- Job: the fixed inner end of a flat-cable coil in a robot's waist. Cables rise inside a steel tube, leave it sideways and wind round this part.
- Tube: neck 22.96 across and 5.5 high above a shoulder (height 0), with a flat 11 mm from the axis.
- The neck has a gate 8 wide, open at the top, its floor at 1.2. The gate's middle line is a 12 mm arc that starts on the axis and turns anticlockwise from above; the arc's centre lies 162° anticlockwise from the flat.
- Cables: four, each 1.8 thick and 5 high, on edge, 7.5 wide together. They are potted where they leave, and must not bend tighter than 6 mm.
- Round it turns a tray with a 42 mm hole; a cover passes at height 7.
- Load: only the spring of the cables, which would turn it on the neck.
- 150 a year.

This is a plain ring, so I turn and part it from 6061 bar: 40 outside, 23 bore, 5.5 high. It ends level with the tube's neck, stays 1.5 under the cover and leaves 1 mm all round in the tray's hole.

The mill then carries the tube's gate on through the ring, 8 wide on the same 12 mm arc. The cables leave along the rim instead of straight out, so they join the coil without a kink. The innermost one bends at about 9 mm, against its limit of 6. The gate stops 1.2 above the underside; that floor keeps the ring whole and gives the potting a bottom.

One M3 set screw, tapped radially at mid-height, bears on the tube's flat. It fixes the angle, so the two gates stay in line, and it carries the cables' small torque. Tumbling takes off the burrs that could cut a cable.

The model, in build123d:

```python
"""Cable drum. A set screw on the tube's flat keys it. The tube's shoulder, height 0 in the brief, lies at z = 65."""

import math
from typing import NamedTuple
from build123d import *

NX = (-1, 0, 0)
PZ = (0, 0, 1)
CUT = Mode.SUBTRACT
PITCH_OF = {3: 0.5, 4: 0.7, 5: 0.8, 6: 1, 8: 1.25, 10: 1.5}  # ISO metric coarse
LEAD_IN = 0.5
DRUM_D = 40
DRUM_TOP = 70.5
DRUM_SEAT = 23
GATE_W = 8
GATE_R = 12
TRAY_LOW = 65
TRAY_T = 1.2
COIL_TURNS = 2.3


def frame(origin, up, x=None):
    return Location(Plane(origin, z_dir=up) if x is None else Plane(origin, x, up))


def outline(*corners):
    """A polygon; a third number rounds that corner."""
    with BuildSketch() as sketch:
        with BuildLine():
            Polyline(*[c[:2] for c in corners], close=True)
        make_face()
        for c in corners:
            if len(c) > 2:
                fillet(sketch.vertices().sort_by_distance((*c[:2], 0))[0], c[2])
    return sketch.sketch


def along_z(sketch, z0, z1, mode=Mode.ADD):
    return extrude(Plane.XY.offset(z0) * sketch, z1 - z0, dir=PZ, mode=mode)


def turned(*section):
    """The section (radius, height) revolved about z."""
    with BuildPart() as body:
        revolve(Plane.XZ * outline(*section), Axis.Z)
    return body.part


def eased(*section):
    """A section whose corners with a third number are chamfered by it."""
    out = []
    for k, c in enumerate(section):
        if len(c) == 2:
            out.append(c)
            continue
        for other in (section[k - 1], section[(k + 1) % len(section)]):
            share = c[2] / math.dist(c[:2], other[:2])
            out.append((c[0] + (other[0] - c[0]) * share, c[1] + (other[1] - c[1]) * share))
    return out


class Holes(NamedTuple):
    """Like holes, entered from the side that way points to."""
    name: str
    way: tuple
    at: list
    d: float
    deep: float
    kind: str = "drill"  # drill, tap, ream; seat (bored H7) and recess (milled) have flat floors
    through: bool = False
    head: tuple = ()  # counterbore: diameter and depth; countersink: diameter
    shallow: bool = False  # a blind thread close to the far face has a flat floor

    @property
    def drilled(self):
        """A blind thread's core hole goes some pitches deeper."""
        return self.deep + ((1.6 if self.shallow else 4) * PITCH_OF[self.d] if self.kind == "tap" and not self.through else 0)

    def section(self):
        r, top = self.d / 2, 0 if self.head or self.kind in ("seat", "recess") else 0.2
        mouth = [(r, top)]
        if self.kind == "seat":
            mouth = [(r + LEAD_IN, 0), (r, -LEAD_IN)]
        elif len(self.head) == 1:
            mouth = [(self.head[0] / 2, 0), (r, r - self.head[0] / 2)]
        elif self.head:
            mouth = [(self.head[0] / 2, 0), (self.head[0] / 2, -self.head[1]), (r, -self.head[1])]
        core = r - PITCH_OF[self.d] / 2 if self.drilled > self.deep else 0
        foot = [(core, -self.deep), (core, -self.drilled)] if core else []
        return [(0, top), *mouth, (r, -self.deep), *foot, (0, -self.drilled)]

    def screws(self, lift=0):
        """Where screws sit: lift above the mouth, or down in the counterbore."""
        return [frame(p, self.way) * Pos(0, 0, lift - (self.head[1] if len(self.head) > 1 else 0)) for p in self.at]

    def threads(self):
        return [{"male": False, "d": self.d, "pitch": PITCH_OF[self.d], "from": list(p), "to": [a - self.deep * b for a, b in zip(p, self.way)]} for p in self.at]


def table(*rows):
    return {row.name: row for row in rows}


def drill(rows):
    for row in rows.values():
        tool = turned(*row.section())
        with Locations(*[frame(p, row.way) for p in row.at]):
            add(tool, mode=CUT)


GATE_AT = Rot(0, 0, 90 - 360 * COIL_TURNS)
TRAY_FLOOR = TRAY_LOW + TRAY_T
COIL_IN = (DRUM_D + GATE_W) / 2
DRUM_SECTION = eased((DRUM_SEAT / 2, TRAY_LOW, 0.3), (DRUM_D / 2, TRAY_LOW, 0.3), (DRUM_D / 2, DRUM_TOP, 0.4), (DRUM_SEAT / 2, DRUM_TOP, 0.3))
DRUM_HOLES = table(Holes("set screw", NX, [(-DRUM_D / 2, 0, (TRAY_LOW + DRUM_TOP) / 2)], 3, (DRUM_D - DRUM_SEAT) / 2 + 0.5, "tap", True))


def drum_gate():
    """Leads from the bore out along the drum's rim."""
    with BuildSketch() as gate:
        with BuildLine(mode=Mode.PRIVATE) as middle:
            CenterArc((COIL_IN - GATE_R, 0), GATE_R, 180, 180)
        SlotArc(middle.wire(), GATE_W)
    return GATE_AT * gate.sketch


with BuildPart() as drum:
    add(turned(*DRUM_SECTION))
    along_z(drum_gate(), TRAY_FLOOR, DRUM_TOP, CUT)
    drill(DRUM_HOLES)

result = drum.part
```
